Leads and a hose run through each tubular arm of a folding spray drone. Folding tugs on them at the hinge, and this piece must keep that tug from the plugs at the far end.

1. The arm tube has a 40 mm bore. The piece sits 250 mm in from the joint and is pushed in from the other end.
2. Rear arms carry two power leads of 7.5 mm, two leads of 4.5 mm, one of 3 mm, two of 2 mm and a 12 mm hose. Front arms carry only the two power leads, one 4.5 mm and one 2 mm lead. One design for all.
3. It must go onto a finished loom, with the plugs already fitted.
4. An elastic cord pulls on the loom with 15 N.
5. No sharp edges on the leads; damp and some chemical mist.
6. Four per drone, 2,000 a year.

Finished plugs won't pass through closed holes, so each lead needs a way in from the side. The clamp is a rubber disc with eight notches open at its rim. The loom is pressed in, and the tube's wall then closes every notch.

Grip comes from squeeze alone. The disc is 41 mm across for a 40 mm bore, and each notch is 0.5 mm narrower than its lead. At 10 mm thick it stays square in the tube and shares the 15 N pull among the leads; the grip still wants a pull test.

The notches are spread round the rim with the two power leads side by side and the hose given the widest space. In front arms four notches stay empty.

EPDM is soft on insulation and stands damp. The shape is flat, so a water jet cuts it from 10 mm sheet without a mould. A steel-rule die won't do: it dishes the walls in rubber this thick, and the narrowest notches are only 1.5 mm wide.

CAD program (OpenSCAD, mm):

```openscad
// Loom clamp. It is clipped on the finished loom and pushed into the tube, which squeezes it on the leads: folding doesn't pull on their ends

$fn = 96;

RUBBER_GRIP = 0.5;  // a hole in rubber is this much smaller than the lead that it seals or holds
TUBE_BORE = 40;
ARM_LEAD = 7.5;
BUS_LEAD = 4.5;
THIN_LEAD = 3;
SWITCH_LEAD = 2;
COAX = 2;
HOSE = 12;
LOOM_CLAMP_T = 10;
LOOM_NOTCHES = [  // turn and diameter
    [0, SWITCH_LEAD],
    [30, BUS_LEAD],
    [70, ARM_LEAD],  // minus
    [110, ARM_LEAD],  // plus
    [165, BUS_LEAD],  // disc
    [205, THIN_LEAD],  // valve
    [245, COAX],  // antenna
    [315, HOSE]
];

// Where a lead lies in the loom clamp, against the tube's wall.
function loom_seat(d) = (TUBE_BORE - d) / 2;

// A lead's seat, open to the clamp's rim.
module notch(d) {
    hull()
        for (x = [0, d])
            translate([loom_seat(d) + x, 0])
                circle(d = d - RUBBER_GRIP);
}

linear_extrude(LOOM_CLAMP_T)
    difference() {
        circle(TUBE_BORE / 2 + RUBBER_GRIP);
        for (n = LOOM_NOTCHES)
            rotate(n[0])
                notch(n[1]);
    }
```
